- Shelf in the upper part of a small robot. Eleven thin leads run over it, and it keeps them off the live controller below. 12 a year.
- Datum: centre of the post pattern, 79.5 by 57.5 mm.
- Three corners rest on 6.35 mm hexagon posts with M3 threads. The front left corner has no post.
- On top, at the same three corners, stand round spacers 8 mm in diameter, and on them a circuit board of 86.5 by 64.5 mm. One M3 screw a corner clamps board, spacer and shelf to the post.
- The hottest part below, a heat sink, ends 6.7 mm under the shelf.
- Load: the board and its lamps, under 50 g, and a hand that picks the robot up.

The shelf has to insulate and carry very little, and a flat sheet does both. I cut it by laser from 3.2 mm acrylic, which needs no tool for a dozen a year and spans to the unsupported corner without sagging under 50 g.

Its outline is that of the board above, 86.5 by 64.5 mm, so that the leads are covered from both sides and neither sheet sticks out past the other to catch. The round spacers do stand out, 0.5 mm past the edges at their corners. All four corners get a 3.4 mm hole; the front left one stays empty.

The price of this outline is a thin edge: the holes' centres are 3.5 mm from it, which leaves 1.8 mm of acrylic outside each hole. The screws must be tightened lightly, and the free corner isn't a place to lift the robot by.

The part in OpenSCAD (millimetres):

```openscad
// Deck.

$fn = 96;

m3_clear = 3.4;
sheet_t = 3.2;
post_pitch_x = 79.5;
post_pitch_y = 57.5;
deck_l = 86.5;
deck_w = 64.5;
deck_corner = 0.5;
corners = [for (i = [-1, 1], j = [-1, 1]) [i * post_pitch_x / 2, j * post_pitch_y / 2]];

module deck() {
    linear_extrude(sheet_t)
        difference() {
            offset(r = deck_corner)
                square([deck_l - 2 * deck_corner, deck_w - 2 * deck_corner], center = true);
            for (p = corners)
                translate(p)
                    circle(d = m3_clear);
        }
}

deck();
```
